- Front half of a toy robot's domed right shoulder, from which the arm hangs and lifts outward.
- Datum: lift pivot in the joint plane; x outward along the shoulder axis, y square to it, upward.
- Shoulder axis rises 15° outward, yet the dome must look level with the arm hanging.
- Back half: two 2.3 × 8 mm screws from behind, at (0, 0) and (1, 15.5).
- Shoulder hub: 8 mm journal through the trunk-side face at x = −16; its 14 mm square head, x = −14.1 to −12, must not turn.
- Upper arm: 7.7 mm pivot hole, front face 8 mm ahead of the joint, neck 19 mm thick; lifts from −6° to 30° and must stop there.
- A 10 × 2 mm rubber ring on that face, squeezed to 1.6 mm, holds the arm.
- Pull of 70 N at the hand, 129 mm from the pivot, half of it on this piece.
- 150,000 a year.

A coloured shell with a pivot, a ring seat and a keyed socket inside suits injection moulding; I use red ABS with walls of about 1.8 mm. The dome is a turned shape, 48.6 mm across, tilted 15° against the shoulder axis so that it hangs level, and cut flat at x = −16 to run against the trunk.

One screw passes through the pivot itself. Its boss has four ribs that fill the arm's hole, so the arm turns on the ribs and the screw only clamps the halves. They measure 7.0 mm across their flat ends at the joint, but with the draft their corners reach 7.49 mm at the arm's front face. That leaves 0.2 mm of play in the 7.7 mm hole; ribs 0.1 mm longer would leave 0.02 mm, too little for mouldings. A collar 9.6 mm ahead of the joint presses the ring to 1.6 mm, and four more ribs centre it.

The opening for the arm's neck has edges at −6° and 30°. They are the stops; a 70 N pull of the hand against the upper one could crack a bare edge. The neck would meet that edge about 20 mm from the pivot, with 70 × 129 / 20 ≈ 450 N; half of it, on some 2.5 × 2 mm of this piece, is 45 MPa before the wall bends at all, and ABS yields at about 40 MPa. So a web 1.8 mm thick carries the edge 10 mm inward along the 30° face, and two 1.2 mm ribs prop it on the dome. The neck then lies on some 11 × 2 mm of this piece. If the pressure grows evenly from nothing at the inner end, it centres 16.7 mm from the pivot: half of 70 × 129 / 16.7 ≈ 540 N is 12 MPa on average and 25 MPa at the outer edge. Between its props, 4 mm apart, the web carries some 26 N/mm: 26 × 4² / 10 ≈ 42 N mm, which bends a strip 5 mm deep with 16 MPa. The back half takes the rest of the pull on the same edge, so I ask its designer for the same web and ribs. The lower edge is still bare in the model below. The neck meets it about 22 mm from the pivot, and half of 70 × 129 / 22 ≈ 410 N on some 2 × 2 mm is 51 MPa, again too much. Before the mould is cut, it must get a 1.8 mm web as well, 10 mm inward along the −6° face and propped by two ribs on the trunk-side wall; on 12 × 2 mm the pressure then stays near 20 MPa at the outer edge. Two ribs 14.2 mm apart grip the hub's square head. All of this opens toward the joint, so the mould needs no slide.

CAD program (CadQuery, mm):

```python
"""Right shoulder front."""

import math
import cadquery as cq


def slope(degrees):
    return math.tan(math.radians(degrees))


WALL = 1.8
DRAFT, END_DRAFT, RIB_DRAFT = 1.0, 1.5, 0.6
RIB, LEAD_IN = 1.2, 0.3
GAUGE_DEEP = 4.5  # where a drafted hole has its size
TALL = 45  # higher than any half shell
PILOT_D, PILOT_DEEP = 1.8, 17
BOSS_D, WELL_BOSS_D = 4.8, 7.4
SPIGOT_H = 1.0
FIT = 0.1  # a side, where one moulding locates in another
PLAY = 0.2  # in running fits
OPEN = ((0.003, 0.6), (0.01, 0.85), (0.15, 1), (0.4, 1))
SHOULDER_TILT = 15
SHOULDER_SEAT = 16  # from the middle of the shoulder to its flat inner face
LIFT_RANGE = (-6, 30)
SHELL_RING = ((-26, 17.5), (-14, 22.7), (-5, 24.3), (4, 23.6))  # (along, radius)
SHELL_DOME = ((5, 22), (12, 19.3), (17.8, 14))
SHELL_KNOB = ((18.4, 12.4), (21.7, 6.8), (22.9, 0))
SHELL_ROOM = ((-26, 15.7), (-14, 20.9), (-5, 22.4), (5, 20.1), (15.6, 13.2), (20.9, 0))
SHELL_SCREWS = (0, 0), (1, 15.5)
SHELL_OPENING_DEEP = 13.5
STOP_END, STOP_RIBS = -8, (-9, -13)  # along the lifted arm: the inner end of the upper stop's web, and the ribs that prop it
ARM_R, ARM_CHEEK = 9.5, 8
RING_BORE, RING_CORD, RING_GAP = 10, 2, 1.6  # greased O-rings, squeezed by a fifth, hold lift, elbow and wrist
HUB_JOURNAL_D = 8
HUB_HEAD = 14


def turn(body, angle):
    """The body, turned about the upright axis."""
    return body.rotate((0, 0, 0), (0, 0, 1), angle)


def opening_section(y, x0, x1, high, tilt):
    """A section of the arm's opening: a cubic B-spline over the top, closed by a line below the seam."""
    shape = [(0, 0), *OPEN, *((1 - x, z) for x, z in OPEN[::-1]), (1, 0)]
    p = [
        cq.Vector(x0 + (x1 - x0) * u + (1 - 2 * u) * slope(DRAFT) * high * v, y + tilt * high * v, high * v)
        for u, v in shape
    ]
    for end, inner in ((0, 1), (-1, -2)):
        p[end] = p[end] - (p[inner] - p[end]) * (1 / p[inner].z)
    middle = p[2:-2]
    through = [
        p[0],
        p[1] * (1 / 4) + p[2] * (7 / 12) + p[3] * (1 / 6),
        *((a + b * 4 + c) * (1 / 6) for a, b, c in zip(middle, middle[1:], middle[2:])),
        p[-2] * (1 / 4) + p[-3] * (7 / 12) + p[-4] * (1 / 6),
        p[-1],
    ]
    arch = cq.Edge.makeSpline(
        through,
        tangents=[(p[1] - p[0]) * 3, (p[-1] - p[-2]) * 3],
        parameters=[float(k) for k in range(len(through))],
        scale=False,
    )
    return cq.Wire.assembleEdges([arch, cq.Edge.makeLine(p[-1], p[0])])


def rib(x0, y0, x1, y1, base=0):
    """A rib whose free edge lies at base; it thickens toward the wall that carries it."""
    wider = 2 * (TALL - base) * slope(RIB_DRAFT)
    return (
        cq.Workplane("XY", origin=((x0 + x1) / 2, (y0 + y1) / 2, base))
        .rect(x1 - x0, y1 - y0)
        .workplane(offset=TALL - base)
        .rect(x1 - x0 + wider, y1 - y0 + wider)
        .loft(ruled=True)
    )


def tube(at, d, bore, base, top=TALL, deep=None):
    """A boss whose free end lies at base. It thickens toward its root; its hole has draft and a lead-in, and is blind if deep is given."""
    high = top - base
    mouth, foot = (bore / 2 + (GAUGE_DEEP - z) * slope(RIB_DRAFT) for z in (LEAD_IN, deep or high))
    floor = [(0, top), (0, base + deep), (foot, base + deep)] if deep else [(foot, top)]
    profile = [
        (mouth + LEAD_IN, base),
        (d / 2, base),
        (d / 2 + high * slope(RIB_DRAFT), top),
        *floor,
        (mouth, base + LEAD_IN),
    ]
    return cq.Workplane("XZ", origin=(*at, 0)).polyline(profile).close().revolve(360, (0, 0, 0), (0, 1, 0))


def screw_boss(at):
    """The boss that takes a shell screw."""
    return tube(at, BOSS_D, PILOT_D, -SPIGOT_H, deep=PILOT_DEEP)


def spigot(at):
    """The end of a screw boss, which stands past the seam and locates the other half."""
    return tube(at, BOSS_D, PILOT_D, -SPIGOT_H, 0)


def shell_body(outline, seat):
    """A half dome that lies level when the arm hangs, cut off at its drafted inner face."""
    dome = turn(outline.close().revolve(180, (0, 0, 0), (1, 0, 0)), -SHOULDER_TILT)
    seat_plane = cq.Plane(origin=(seat, 0, 0), normal=(1, 0, -slope(END_DRAFT)))
    return dome.cut(cq.Workplane(seat_plane).rect(200, 200).extrude(-100))


# skin
skin = shell_body(
    cq.Workplane("XY")
    .moveTo(SHELL_RING[0][0], 0)
    .lineTo(*SHELL_RING[0])
    .spline(SHELL_RING[1:], includeCurrent=True)
    .lineTo(*SHELL_DOME[0])
    .threePointArc(*SHELL_DOME[1:])
    .lineTo(*SHELL_KNOB[0])
    .threePointArc(*SHELL_KNOB[1:]),
    -SHOULDER_SEAT,
)

# hollow, less the bosses and ribs that stand in it
wall_x, key_y = WALL - SHOULDER_SEAT, HUB_HEAD / 2 + FIT
hollow = shell_body(
    cq.Workplane("XY")
    .moveTo(SHELL_ROOM[0][0], 0)
    .lineTo(*SHELL_ROOM[0])
    .spline(SHELL_ROOM[1:], includeCurrent=True),
    wall_x,
)
for at in SHELL_SCREWS:
    hollow = hollow.cut(screw_boss(at))

boss_rib = rib(BOSS_D / 2 - 0.8, -WALL / 2 - FIT, WELL_BOSS_D / 2 - PLAY, WALL / 2 + FIT)
for a in range(45, 360, 90):
    hollow = hollow.cut(turn(boss_rib, a))

# a collar that presses a ring onto the upper arm's face, and four ribs that centre the ring on the pivot
spoke = rib(BOSS_D / 2 - 0.2, -RIB / 2 - 0.2, RING_BORE / 2 - FIT, RIB / 2 + 0.2, ARM_CHEEK + PLAY)
for a in range(45, 360, 90):
    hollow = hollow.cut(turn(spoke, a))
hollow = hollow.cut(tube((0, 0), RING_BORE + 2 * RING_CORD - PLAY, RING_BORE - PLAY, ARM_CHEEK + RING_GAP))

for y in (key_y, -key_y - RIB):
    hollow = hollow.cut(rib(wall_x - 1, y, wall_x + 2.4, y + RIB))

# the arm's opening and the hub's bore
reach = [(ARM_R + FIT) / math.cos(math.radians(a)) for a in LIFT_RANGE]
sections = [
    opening_section(
        y,
        -reach[0] - y * slope(LIFT_RANGE[0]),
        reach[1] + WALL / 2 - y * slope(LIFT_RANGE[1]),
        SHELL_OPENING_DEEP,
        tilt,
    )
    for y, tilt in ((-30, slope(END_DRAFT)), (-7, -slope(END_DRAFT)))  # it ends within the stop's web
]
opening = cq.Workplane(obj=cq.Solid.makeLoft(sections, True)).intersect(
    cq.Workplane("XY").box(200, 200, 100, centered=(True, True, False))
)
bore = cq.Workplane("YZ", origin=(-SHOULDER_SEAT - 1, 0, 0)).circle((HUB_JOURNAL_D + FIT) / 2).extrude(WALL + 2)
hollow = hollow.union(opening).union(bore)

# after the opening, so that the web's face is the whole stop
stop = [
    rib(ARM_R + FIT, -TALL, ARM_R + FIT + WALL, STOP_END),
    *(rib(ARM_R + FIT + WALL / 2, y - RIB / 2, TALL, y + RIB / 2) for y in STOP_RIBS),
]
for web in stop:
    hollow = hollow.cut(turn(web, LIFT_RANGE[1]))

part = skin.cut(hollow)
for at in SHELL_SCREWS:
    part = part.union(spigot(at))

result = part.mirror("XY")
```
